The last gear of a servo is also its output shaft, carrying 0.38 N m at stall and a 50 N side pull at 19.9 mm above the datum, the shoulder of a fixed, hollow 5.44 mm boss ending at 3.0. A 16-tooth pinion (module 0.4, 20°, +0.2 shift) 11.4 mm away drives it between 2.2 and 6.6, under its own 14.6 mm wheel; a 6 × 10 × 2.5 mm bearing sits from 9.9 upward; a 3.5 mm sensor shaft with flats 2 mm apart comes up through the boss to 8.7 and must follow without play. Above a 6.6 mm hole that ends at 13.7, horns with the 25-tooth, 5.9 mm standard spline fit from 14.4 to 18, held by a 2.6 mm tapping screw that reaches down to 10.8; fixed posts 5.3 to 7.7 mm from the axis, starting at 6.6, must stop it at 95° each way, the walls are 8.8 mm away, and 200,000 are made a year.

Torque, side load and angle reading all pass through this one part, so I mould wheel and shaft together in glass-filled nylon. The side pull bends the spline's foot, 5.8 mm below it: 290 N mm on a 5.4 mm root gives about 19 MPa, and 0.38 N m of torque adds about 13 MPa of shear.

The wheel has 41 teeth with a 4 mm face, cored from below to a 2 mm web. A skirt reaches down to a 5.5 mm bore that turns on the fixed boss with 0.06 mm of play. Above, a 6.02 mm journal is pressed into the bearing against a shoulder.

The sensor's socket has working clearance, but four small ribs near its end grip the flats 0.04 mm tight, so the reading has no lost motion.

A 2.4 mm lug on the wheel's top meets the posts. At stall it takes 380 / 6.3 = 60 N, and it is joined to both web and hub. The screw's 2.2 mm pilot hole is drilled from the tip.

CAD program (CadQuery, mm):

```python
"""Output gear. The origin is on the axis in the wheel's underside, 2.2 above the shoulder of the fixed boss.

The constants named _Z and _TOP are heights from the servo's underside, which lies 24.5 below that shoulder.
"""

from math import acos, cos, pi, radians, sin, tan
import cadquery as cq

DRAFT = 0.5
LEAD_IN, ROOT_R = 0.3, 0.4  # mouths of holes, and inside corners
SLIP_PLAY = 0.12
BEARING_FIT = 0.02
PUSH_FIT = 0.04
STAGE_4 = 0.4, 16, 41, 0.2, 0.07  # the play of the output's journal lets this mesh open further
PRESSURE_ANGLE = 20
WHEEL_ROOT = 0.55
FIRST_FACE = 1
SECOND_FACE = 1.8
OUTPUT_FACE = 4
WHEEL_GAP = 0.4
FIRST_Z = 23.1
SECOND_Z = FIRST_Z + FIRST_FACE + WHEEL_GAP
OUTPUT_Z = SECOND_Z + SECOND_FACE + WHEEL_GAP
SPLINE_TEETH, SPLINE_D, SPLINE_ROOT_D, SPLINE_Z, SPLINE_TOP = 25, 5.9, 5.4, 38.6, 42.5
OUTPUT_WEB = 2
OUTPUT_RIM_D = 12.4
OUTPUT_SKIRT_D, SKIRT_Z, JOURNAL_BORE, JOURNAL_BORE_L, DRILL_POINT = 8, 24.7, 5.5, 3.8, 118  # the skirt reaches down to a low journal
OUTPUT_HUB_D, KEY_RIB_R, KEY_RIB_Z, KEY_SOCKET_TOP, HORN_PILOT_D = 6.8, 0.3, 31.7, 33.6, 2.2
LUG_W = 2.4
LUG_R = 7.3
LUG_H = 2.4
BEARING_BORE = 6
BEARING_W = 2.5
BEARING_Z = 34.4
POT_SHAFT_D = 3.5
POT_FLATS = 2


def lean(height, angle=DRAFT):
    """What a drafted wall gives way over a height."""
    return height * tan(radians(angle))


def polar(r, angle):
    return r * cos(angle), r * sin(angle)


def level(z):
    """The horizontal workplane at height z."""
    return cq.Workplane("XY", origin=(0, 0, z))


def turned(*points):
    """Revolves (radius, z) points about the upright axis."""
    return cq.Workplane("XZ").polyline(points).close().revolve(360, (0, 0), (0, 1))


def teeth(module, count, shift, backlash, root, first, z):
    """An involute spur gear's outline, with a tooth at the angle first."""
    alpha, pitch_r = radians(PRESSURE_ANGLE), module * count / 2
    base_r, tip_r, root_r = pitch_r * cos(alpha), pitch_r + module * (1 + shift), pitch_r - module * (1.25 - shift)
    at_base = (pi / 2 + 2 * shift * tan(alpha) - backlash) / count + tan(alpha) - alpha
    form_r = root_r + root * module  # the root is round below this
    radii = [form_r + (tip_r - form_r) * (k / 4) ** 1.5 for k in range(5)]
    flank = [(r, at_base - tan(acos(base_r / r)) + acos(base_r / r)) for r in radii]
    step, foot = 2 * pi / count, flank[0][1]
    outline = level(z).moveTo(*polar(form_r, radians(first) - foot))
    for k in range(count):
        middle = radians(first) + k * step
        rising = [polar(r, middle - half) for r, half in flank]
        falling = [polar(r, middle + half) for r, half in reversed(flank)]
        outline = (
            outline.spline(rising[1:], includeCurrent=True)
            .threePointArc(polar(tip_r, middle), falling[0])
            .spline(falling[1:], includeCurrent=True)
            .threePointArc(polar(root_r, middle + step / 2), polar(form_r, middle + step - foot))
        )
    return outline.close()


def wheel(stage, toward, z):
    """The stage's wheel, with a gap toward its pinion."""
    module, _, count, shift, backlash = stage
    return teeth(module, count, -shift, backlash, WHEEL_ROOT, toward + 180 / count, z)


def spline(z):
    step, tip_r, root_r = 2 * pi / SPLINE_TEETH, SPLINE_D / 2, SPLINE_ROOT_D / 2
    tooth = ((root_r, -0.4), (tip_r, -0.1), (tip_r, 0.1), (root_r, 0.4))
    return level(z).polyline([polar(r, (k + share) * step) for k in range(SPLINE_TEETH) for r, share in tooth]).close()


shoulder, neck, top, socket = (z - OUTPUT_Z for z in (BEARING_Z, SPLINE_Z, SPLINE_TOP, KEY_SOCKET_TOP))
web, skirt, journal_r = OUTPUT_FACE - OUTPUT_WEB, SKIRT_Z - OUTPUT_Z, (BEARING_BORE + BEARING_FIT) / 2
key, bore_r = skirt + JOURNAL_BORE_L, JOURNAL_BORE / 2

# Cored wheel, skirt, hub, and the journal for the bearing with its lead-in
core = turned(
    (OUTPUT_SKIRT_D / 2, 0), (OUTPUT_RIM_D / 2, 0), (OUTPUT_RIM_D / 2 - 0.2, web), (OUTPUT_SKIRT_D / 2 + 0.2, web)
).faces(">Z").edges().fillet(1.5 * ROOT_R)
gear = wheel(STAGE_4, 180, 0).extrude(OUTPUT_FACE).cut(core)
gear = gear.union(turned((0, skirt), (OUTPUT_SKIRT_D / 2 - 0.2, skirt), (OUTPUT_SKIRT_D / 2, 0), (0, 0)))
gear = gear.union(turned(
    (0, OUTPUT_FACE), (OUTPUT_HUB_D / 2 + 0.1, OUTPUT_FACE), (OUTPUT_HUB_D / 2, shoulder), (journal_r, shoulder),
    (journal_r, shoulder + BEARING_W), (SPLINE_D / 2 + 0.01, shoulder + BEARING_W + LEAD_IN), (SPLINE_D / 2 + 0.01, neck), (0, neck),
))
# stop lug
gear = gear.union(level(OUTPUT_FACE).center(LUG_R / 2, 0).rect(LUG_R, LUG_W).extrude(LUG_H, taper=DRAFT))

# Spline, with a lead-in at its tip
gear = gear.union(spline(neck).extrude(top - neck))
gear = gear.cut(turned((SPLINE_D / 2 + 0.1, top - 0.5), (SPLINE_D / 2 + 0.1, top), (SPLINE_ROOT_D / 2 - 0.1, top)))

# Lower bearing bore, the screw's pilot hole, and the potentiometer's socket, where four ribs grip its flats without play
gear = gear.cut(turned(
    (0, skirt), (bore_r + LEAD_IN / 2, skirt), (bore_r, skirt + LEAD_IN / 2), (bore_r, key), (0, key + lean(bore_r, 90 - DRILL_POINT / 2))
))
flats = (
    level(key).circle((POT_SHAFT_D + SLIP_PLAY) / 2).extrude(socket - key)
    .intersect(level(key).rect(POT_FLATS + SLIP_PLAY, 2 * POT_SHAFT_D).extrude(socket - key))
)
gear = gear.cut(flats)
rib = turned(
    (0, -2 * LEAD_IN), (KEY_RIB_R / 2, -2 * LEAD_IN), (KEY_RIB_R, 0), (KEY_RIB_R, KEY_SOCKET_TOP - KEY_RIB_Z), (0, KEY_SOCKET_TOP - KEY_RIB_Z)
).val()
ribs = (
    level(KEY_RIB_Z - OUTPUT_Z)
    .rarray(POT_FLATS - PUSH_FIT + 2 * KEY_RIB_R, POT_SHAFT_D / 2, 2, 2)
    .eachpoint(lambda place: rib.moved(place))
)
gear = gear.union(ribs)
gear = (
    gear.copyWorkplane(level(top))
    .pushPoints([(0, 0)])
    .cskHole(HORN_PILOT_D, HORN_PILOT_D + 2 * LEAD_IN, 90, depth=top - socket)
)

result = gear
```
